Six arms plug into stubs on a drone's thin round hull. Under rotor vibration the stubs' flanks flex sideways where they join it. One part in the plane of the arms is to stop that. Origin at the hull's centre; stubs every 60° from x.

- Hull: inner radius 175.4 at its seam, which is welded all round after this part is in. Stub roots are 66.8 wide inside.
- Each arm brings up to 19.5 N m at the hull and shakes at 55 to 59 Hz in hover.
- Motor leads pass up and down through the plane inside each stub, beyond radius 176.
- Six upright webs, 1 mm thick, rise through the plane on the stubs' axes, from radius 137.5 outward.
- Six struts pass through midway between stubs: 14 wide, from radius 139.5 to 147.
- Electronics are lowered through the middle: a 116 mm disc, plugs out to y = ±119 within x = ±23, and speed controllers out to y = ±108 within x = ±33.
- An 11 mm grommet sits in the plane at (-30, -112), and battery straps run in it out to x = ±88 within y = ±52.
- M3 screws at (±97.5, ±62), and at (57.9, 114.4), (-70.1, 107.4) and the same two turned half round.
- 300 a year; every gram counts.

Sideways loads lie in the part's own plane, where even thin sheet is very stiff. So it is a flat bulkhead of 0.5 mm 5052-H32, laser-cut, with no bends.

Its rim has a radius of 175.3 and follows the seam with 0.1 mm of play, so the hull's weld runs through into it. At each stub it carries on as a fork to radius 210. The two prongs are 7.3 wide and lie against the flanks, which are what must be held. Between them a 52 mm gap leaves room for the leads. Corners of radius 24.7 follow the hull into the stubs.

The middle is open, 180 x 160 with corners of 25, which clears the straps, and a 72 wide notch runs to y = ±120 for the plugs, the speed controllers and the grommet. Slots of 1.2 let the webs rise and open into the forks. The strut openings are 8 deep, so a bent foot passes too. Screw holes are 3.4.

The model, in CadQuery:

```python
"""Ledge. Its rim follows the hull's seam, and forks into each stub; the webs rise through its slots.
Its underside is at z = 0 here, and lies 0.25 below the plane of the arms when fitted."""

import math
import cadquery as cq

ARM_ANGLES = [60 * k for k in range(6)]
WALL = 0.6
SEAM_GAP = 0.1
HULL_R = 176
STUB_R = 23
STUB_BLEND = 24
STUB_ROWS = [(214, 34, 30), (224, 33.9, 29.9), (234, 33.5, 29.6), (244, 32.6, 29), (254, 31, 28), (264, 28.8, 26.6),
             (274, 26.3, 25), (284, 24, 23.6), (294, STUB_R, STUB_R)]  # distance from the centre, half width, half height
SHEET_T = 1
SHEET_BEND_R = 1
SLOT_PLAY = 0.2
RELIEF_W = 1.5
BEND = SHEET_T + SHEET_BEND_R
CLINCH_AT = 5.5
LEDGE_T, LEDGE_BAY, LEDGE_NOTCH, LEDGE_FORK = 0.5, (180, 160, 25), (72, 120, 8), (202, 52)
RAIL_X = LEDGE_BAY[0] / 2
DECK_SCREW_Y = 62
WEB_OUT = 210
WEB_HEAD = (120, 136)
STRUT_R = 146
STEM_W = 14
STEM_HOLE = 8
DECK_SCREWS = [(sx * (RAIL_X + BEND + CLINCH_AT), sy * DECK_SCREW_Y) for sx in (1, -1) for sy in (-1, 1)]
WEB_NUT = (sum(WEB_HEAD) / 2, BEND - SHEET_T / 2 + CLINCH_AT)
STOP_WEBS = (2, 3, 5, 6)  # the webs, counted from x, that have a screw beside them
STOP_SCREWS = [(WEB_NUT[0] * math.cos(a) - WEB_NUT[1] * math.sin(a), WEB_NUT[0] * math.sin(a) + WEB_NUT[1] * math.cos(a))
               for a in (math.radians(ARM_ANGLES[n - 1]) for n in STOP_WEBS)]

inset, slot_in = WALL + SEAM_GAP, WEB_HEAD[1] + RELIEF_W - SLOT_PLAY / 2

# the rim, with an arm into each stub
part = cq.Workplane("XY").circle(HULL_R - inset).extrude(LEDGE_T)
arm_pair = cq.Workplane("XY").rect(2 * WEB_OUT, 2 * (STUB_ROWS[0][1] - inset)).extrude(LEDGE_T)
for angle in ARM_ANGLES[:3]:
    part = part.union(arm_pair.rotate((0, 0, 0), (0, 0, 1), angle))
part = (
    part.edges("|Z")
    .filter(lambda e: math.hypot(e.Center().x, e.Center().y) < HULL_R)
    .fillet(STUB_BLEND + inset)
)

# forks, web slots and stem holes
forks = (
    cq.Workplane("XY")
    .polarArray(LEDGE_FORK[0] + LEDGE_FORK[1] / 2, 0, 360, len(ARM_ANGLES))
    .slot2D(2 * LEDGE_FORK[1], LEDGE_FORK[1])
    .extrude(LEDGE_T)
)
web_slots = (
    cq.Workplane("XY")
    .polarArray((slot_in + WEB_OUT) / 2, 0, 360, len(ARM_ANGLES))
    .rect(WEB_OUT - slot_in, SHEET_T + SLOT_PLAY)
    .extrude(LEDGE_T)
)
stem_holes = (
    cq.Workplane("XY")
    .polarArray(STRUT_R + SHEET_T + SLOT_PLAY / 2 - STEM_HOLE / 2, 30, 360, len(ARM_ANGLES))
    .rect(STEM_HOLE, STEM_W + SLOT_PLAY)
    .extrude(LEDGE_T)
)

# the bay, with a notch at each end
notch = (
    cq.Workplane("XY")
    .rect(LEDGE_NOTCH[0], 2 * LEDGE_NOTCH[1])
    .extrude(LEDGE_T)
    .edges("|Z")
    .fillet(LEDGE_NOTCH[2])
)
bay = (
    cq.Workplane("XY")
    .rect(LEDGE_BAY[0], LEDGE_BAY[1])
    .extrude(LEDGE_T)
    .edges("|Z")
    .fillet(LEDGE_BAY[2])
    .union(notch)
    .edges("|Z")
    .filter(lambda e: (round(2 * abs(e.Center().x)), round(2 * abs(e.Center().y))) == (LEDGE_NOTCH[0], LEDGE_BAY[1]))
    .fillet(LEDGE_NOTCH[2])
)

screw_holes = cq.Workplane("XY").pushPoints(DECK_SCREWS + STOP_SCREWS).circle(1.7).extrude(LEDGE_T)

result = part.cut(forks).cut(web_slots).cut(stem_holes).cut(bay).cut(screw_holes)
```
